A magnet piston runs in this body, down to grip sheet steel and up to release it. Heights count from the gripping face. The piston seals in a 56 mm bore, and its buffer, 34 mm across, must meet a roof at 58 mm. A cap closes the bottom: M66 x 1.5 from 6.5 to 14.5 mm, then a 66.8 mm seat for a 63 x 2 O-ring, with its top edge at 18.5 mm. Inside, the cap has a step at 4 mm, which the body must clear to let the air pass. A steel disc, 20 x 1.5 mm, is bonded in the roof's centre, 1 mm proud. An M8 stud, 11 mm long, enters the top at 70 mm. Two G1/8 fittings on one side bring 4 bar above the piston and below it, where the air must enter at the bore's lower end and leave slowly. Also provide M4 threads on a 60 mm square on top, M5 threads at 48 x 35 mm in the back, a gauge port and a sensor slot. The load is 530 N; 400 are needed a year.

The fittings need flat sides and the piston a round bore, so the body is sawn from 70 mm square 6061 bar, turned from both ends, then milled and drilled. Anodising gives the bore a hard surface.

The bore runs unbroken to the roof, so the seal never crosses a hole. Air above the piston enters by an 8 mm well in the roof, outside the buffer. Air below it passes a 1.5 mm throttle, then a 2 mm drilling down the wall of the threaded spigot, which leaves 0.9 mm on either side at the O-ring groove.

The ports sit 20 mm off the middle of their face. In the middle the wall is only 7 mm, too thin for the lower port, which is 10 mm deep; at 20 mm it is 15.4 mm.

A round waist of 65 mm leaves 4.5 mm of wall, where 4 bar causes 0.4 x 28 / 4.5 = 2.5 MPa. The roof is 12 mm thick and takes the M8 stud's full thread. That hole runs through to the bore, so the steel disc must be bonded airtight over it.

The part in CadQuery (millimetres):

```python
"""Cylinder housing. Z counts from the gripping face, 5 mm below the part's lower end; the ports look toward +x."""

import math
import cadquery as cq

M4 = (4, 0.7, 3.3)
M5 = (5, 0.8, 4.2)
M8 = (8, 1.25, 6.8)
G18 = (9.73, 0.907, 8.8)  # ISO 228 G1/8
BREAK = 0.3
BODY, CORNER, GRIPPER_H = 70, 4, 70
CAP_H = 18.5
WAIST_D, WAIST_Z0, WAIST_Z1 = 65, 43, 57
BORE_D, ROOF_Z = 56, 58
BORE_LEAD, BORE_LEAD_L = 0.5, 1.6  # lead-in for the piston seal
CAP_THREAD = 66
SPIGOT_Z = 5
CAP_SEAL_D = 63.6
CAP_SEAL_W = 3
PORT_Y, PORT_ON_Z, PORT_OFF_Z = 20, 63.5, 25
PORT_THREAD_L, PORT_DEPTH = 7.5, 10
JET_D, JET_DEPTH = 2.5, 24  # drilling behind the grip port
THROTTLE_D, THROTTLE_Z, THROTTLE_DEPTH = 1.5, 23, 13  # behind the release port: it meters the air out, so the piston lands at under 0.2 m/s
WELL_D, WELL_R, WELL_DEPTH = 8, 22, 7  # two holes in the roof lead up to the grip port and the gauge port
WELLS = [(math.sqrt(WELL_R**2 - PORT_Y**2), PORT_Y), (-WELL_R, 0)]
KEEPER_SEAT_D = 20.5
KEEPER_SEAT_H = 0.5
RISER_D, RISER_R, RISER_DEPTH = 2, 29.9, 19.5  # drilling in the spigot's wall, from the release port to under the piston
RISER_X = math.sqrt(RISER_R**2 - PORT_Y**2)
SLOT_Z, SLOT_W, SLOT_LIP = 37, 4, 1.5  # slot across the port face; no sensor is fitted
SLOT_ROOM_W, SLOT_DEPTH = 6, 4  # its undercut
TOP_HOLES = 60  # square of four M4
BACK_Y, BACK_Z = 24, (27.5, 62.5)  # four M5 in the back
BACK_THREAD_L, BACK_DEPTH = 8, 11
PLUG_THREAD_L = 7
PLUG_DEPTH = 12
POINT = math.tan(math.radians(31))  # height of a 118 degree drill's point, by its radius


def revolved(*points):
    """A closed outline of (radius, height), revolved about Z."""
    return cq.Workplane("XZ").polyline(points).close().revolve(360, (0, 0, 0), (0, 1, 0))


def sink(body, at, d, depth):
    """A flat-bottomed hole at each point of the workplane."""
    return body.cut(at.circle(d / 2).extrude(-depth))


def drill(body, at, d, depth):
    """A drilled hole with its point at each point of the workplane."""
    tool = revolved((0, 0), (d / 2, 0), (d / 2, -depth), (0, -depth - d / 2 * POINT)).val()
    return body.cut(at.eachpoint(lambda loc: tool.moved(loc), True))


def tap(body, at, thread, length, depth):
    """A blind tapped hole at each point of the workplane."""
    return sink(drill(body, at, thread[2], depth), at, thread[0], length)


def upward(x, y, z):
    """A workplane whose holes go up from that point."""
    return cq.Workplane(cq.Plane((x, y, z), (1, 0, 0), (0, 0, -1)))


housing = (
    cq.Workplane("XY", origin=(0, 0, CAP_H))
    .rect(BODY, BODY)
    .extrude(GRIPPER_H - CAP_H)
    .edges("|Z")
    .chamfer(CORNER)
)
housing = housing.cut(revolved((WAIST_D / 2, WAIST_Z0), (BODY, WAIST_Z0), (BODY, WAIST_Z1), (WAIST_D / 2, WAIST_Z1)))

# threaded spigot with its seal groove, and the cylinder bore
housing = housing.union(
    revolved(
        (0, SPIGOT_Z),
        (CAP_THREAD / 2 - 1, SPIGOT_Z),
        (CAP_THREAD / 2, SPIGOT_Z + 1),
        (CAP_THREAD / 2, CAP_H - CAP_SEAL_W),
        (CAP_SEAL_D / 2, CAP_H - CAP_SEAL_W),
        (CAP_SEAL_D / 2, CAP_H),
        (0, CAP_H),
    )
)
housing = housing.cut(
    revolved(
        (0, SPIGOT_Z),
        (BORE_D / 2 + BORE_LEAD, SPIGOT_Z),
        (BORE_D / 2, SPIGOT_Z + BORE_LEAD_L),
        (BORE_D / 2, ROOF_Z),
        (0, ROOF_Z),
    )
)

# top: thread for the ball stud, four mounting threads
top = cq.Workplane("XY", origin=(0, 0, GRIPPER_H))
housing = sink(housing, top, M8[0], GRIPPER_H - ROOF_Z)
housing = housing.faces(">Z").edges("%CIRCLE").chamfer(BREAK)
housing = sink(housing, top.rarray(TOP_HOLES, TOP_HOLES, 2, 2), M4[0], GRIPPER_H - WAIST_Z1)

# roof: seat of the keeper, and the two wells
housing = sink(housing, cq.Workplane("XY", origin=(0, 0, ROOF_Z + KEEPER_SEAT_H)), KEEPER_SEAT_D, KEEPER_SEAT_H)
for x, y in WELLS:
    housing = drill(housing, upward(x, y, ROOF_Z), WELL_D, WELL_DEPTH)

# front: grip port above, release port below, sensor slot
front = cq.Workplane("YZ", origin=(BODY / 2, 0, 0))
ports = front.pushPoints([(PORT_Y, PORT_ON_Z), (PORT_Y, PORT_OFF_Z)])
housing = sink(housing, ports, G18[2], PORT_DEPTH)
housing = sink(housing, ports, G18[0], PORT_THREAD_L)
housing = drill(housing, front.pushPoints([(PORT_Y, PORT_ON_Z)]), JET_D, JET_DEPTH)
housing = drill(housing, front.pushPoints([(PORT_Y, THROTTLE_Z)]), THROTTLE_D, THROTTLE_DEPTH)
housing = housing.cut(front.center(0, SLOT_Z).rect(BODY, SLOT_W).extrude(-SLOT_DEPTH))
housing = housing.cut(
    cq.Workplane("YZ", origin=(BODY / 2 - SLOT_LIP, 0, SLOT_Z))
    .rect(BODY, SLOT_ROOM_W)
    .extrude(-(SLOT_DEPTH - SLOT_LIP))
)
housing = drill(housing, upward(RISER_X, PORT_Y, SPIGOT_Z), RISER_D, RISER_DEPTH)

# back: four mounting threads and the gauge port
back = cq.Workplane(cq.Plane((-BODY / 2, 0, 0), (0, -1, 0), (-1, 0, 0)))
mounts = back.pushPoints([(side * BACK_Y, z) for side in (-1, 1) for z in BACK_Z])
housing = tap(housing, mounts, M5, BACK_THREAD_L, BACK_DEPTH)
housing = tap(housing, back.pushPoints([(0, BACK_Z[1])]), M5, PLUG_THREAD_L, PLUG_DEPTH)

result = housing
```
